A 300 t transfer cart has two lengthwise walls under its deck, 250 mm either side of the middle. They hold the end plates, cross members and middle bay together. We need 24 a year.

Datum: x from mid-cart, heights from the floor.
- Deck 25 mm thick, underside at 925; end plates' inner faces at x = ±2,985.
- 20 mm cross members pass through at x = −2,080, −1,920, −920, 1,070, 2,010 and 2,170. At the crossing each occupies heights 640 to 782.
- Between the crossings at −920 and 1,070 a bottom plate lies with its top at 640.
- The bay weighs about 3 t and hangs at those two crossings. The main load stands almost over the wheels and adds about 16 kN m at x = −920.
- Control boxes at x = −1,250, 1,330 and 2,330: two M6, 190 apart, height 840. Sounder at −1,500: two M6, 120 apart, height 840.
- Oil blocks at −1,720 and 1,880: two M8, 130 apart, height 720.
- A cable liner for a 60 mm hole, height 720: at x = 2,835 in one wall and −2,835 in the other.

The neighbours leave a strip 5,970 mm long and 285 high. I cut it by laser from 20 mm S355, with the slots and liner holes in the same program.

Six slots, 20.5 mm wide, rise from the lower edge to 782. The cross members are notched from above, so the two interlock as half-laps. Both run on unbroken, and the slots set their positions for welding with 0.5 mm of play.

A slot leaves 143 mm of height. Half of the bay's 3 t, about 1 m from the cross girder, bends the two walls by 15 kN m, and the main load adds 16. With the slots counted as open and 600 mm of deck helping, that is about 105 MPa.

The boxes, sounder and blocks screw into twelve tapped holes straight through the plate, so no brackets are needed. Each wall has both 60 mm holes, though a liner goes into only one, so that the two walls are alike.

CAD program (build123d, mm):

```python
"""Spine web, drawn flat: x runs from mid-cart, y is the height above the floor, z the thickness."""

from functools import cache
from build123d import *

LENGTH = 6000
DECK_Z = 950
SKIN_T = 15
DECK_T = 25
INNER_X = LENGTH / 2 - SKIN_T
CEILING_Z = DECK_Z - DECK_T
BEAM_X = (-2000, 2090)
WEB_T = 20
GIRDER_Z = 640
SLOT_PLAY = 0.5
CROSS_HALF = 80
LAP_Z = 782
BULKHEAD_X = (-920, 1070)
SPINE_WAY_X = 2835
WAY_D = 60
GLAND_Z = 720
BOX_X, BOX_Z, BOX_HOLES = (-1250, 1330, 2330), 840, 95
SOUNDER_X, SOUNDER_HOLES = -1500, 60
BLOCK_X = (-1720, 1880)
BLOCK_Z = 720
BLOCK_HOLES = 65


def outline(points):
    """A face through the points, looking up whichever way they run."""
    area = sum(a[0] * b[1] - a[1] * b[0] for a, b in zip(points, [*points[1:], points[0]]))
    return Face(Wire.make_polygon(points if area > 0 else points[::-1]))


def window(x0, x1, y0, y1):
    return outline([(x0, y0), (x1, y0), (x1, y1), (x0, y1)])


SPINE_BOX_HOLES = [(x + side * BOX_HOLES, BOX_Z) for x in BOX_X for side in (-1, 1)] + [(SOUNDER_X + side * SOUNDER_HOLES, BOX_Z) for side in (-1, 1)]
SPINE_BLOCK_HOLES = [(x + side * BLOCK_HOLES, BLOCK_Z) for x in BLOCK_X for side in (-1, 1)]


def lap_slot(at, z0, z1):
    """The slot of a cross lap with another web."""
    return window(at - (WEB_T + SLOT_PLAY) / 2, at + (WEB_T + SLOT_PLAY) / 2, z0, z1)


@cache
def make_spine_web():
    with BuildPart() as web:
        with BuildSketch():
            add(window(-INNER_X, INNER_X, GIRDER_Z, CEILING_Z))
            for x in (*BULKHEAD_X, *(beam + side * CROSS_HALF for beam in BEAM_X for side in (-1, 1))):
                add(lap_slot(x, GIRDER_Z, LAP_Z), mode=Mode.SUBTRACT)
            with Locations((-SPINE_WAY_X, GLAND_Z), (SPINE_WAY_X, GLAND_Z)):
                Circle(WAY_D / 2, mode=Mode.SUBTRACT)
        extrude(amount=WEB_T)
        with Locations(SPINE_BOX_HOLES):
            Hole(3)
        with Locations(SPINE_BLOCK_HOLES):
            Hole(4)
    return web.part


result = make_spine_web()
```
